Each idler wheel of a belt-tracked robot turns on two 608 bearings (8 x 22 x 7 mm) on a fixed M8 screw. The sleeve keeps their inner rings apart and passes on the screw's clamping force.

Measure from the inboard face of the inboard bearing, outward along the axle. The belt's centreline is at 21 mm and pulls with up to 176 N. Bearings and sleeve together may take up to 28 mm; the wheel's hub will be bored to suit. The inner rings' end faces are 12.5 mm across, and the seals beyond them must not be touched. The screw is tightened to 5 N m, about 3 kN. The place is shielded but can get damp.

Two per robot, ten a year.

The length is the real choice. At 10 mm the outboard bearing lies from 17 to 24 mm, with its middle at 20.5, almost under the belt's centreline. It takes the pull nearly alone, and the inboard one, 17 mm away, steadies the wheel against tilting.

The outside is 12 mm, which stays on the 12.5 mm faces of the inner rings and off the seals. The bore is 8.2 mm, so it slides over the M8 screw. Chamfers of 0.3 mm leave 41 mm² at each end face, and 3 kN presses that with 73 MPa. Aluminium 6061-T6 yields at well over three times that; a plastic sleeve would creep and let the axle work loose. It is turned from bar and parted off, with both ends square so that the rings aren't tipped.

The part in build123d (millimetres):

```python
"""Idler sleeve. The axle runs along z, outward; z = 0 is the sleeve's inboard end, 7 mm outward of the brief's datum."""

from build123d import *

SLEEVE_LENGTH, SLEEVE_D = 10, 12


def outline(corners, plane=Plane.XY):
    """A sketch through corners (x, y), or (x, y, size): rounded if size is positive, chamfered if negative."""
    with BuildSketch(plane) as sketch:
        with BuildLine():
            Polyline(*[c[:2] for c in corners], close=True)
        make_face()
        for x, y, size in (c for c in corners if len(c) == 3):
            vertex = sketch.vertices().sort_by_distance((x, y, 0))[0]
            fillet(vertex, size) if size > 0 else chamfer(vertex, -size)
    return sketch.sketch


def turn(profile):
    """Revolves a profile of (radius, z) corners about z."""
    revolve(outline(profile, Plane.XZ), Axis.Z)


SLEEVE_BORE = 8.2
SLEEVE_PROFILE = [(SLEEVE_BORE / 2, 0, -0.3), (SLEEVE_D / 2, 0, -0.3), (SLEEVE_D / 2, SLEEVE_LENGTH, -0.3), (SLEEVE_BORE / 2, SLEEVE_LENGTH, -0.3)]

with BuildPart() as sleeve:
    turn(SLEEVE_PROFILE)

result = sleeve.part
```
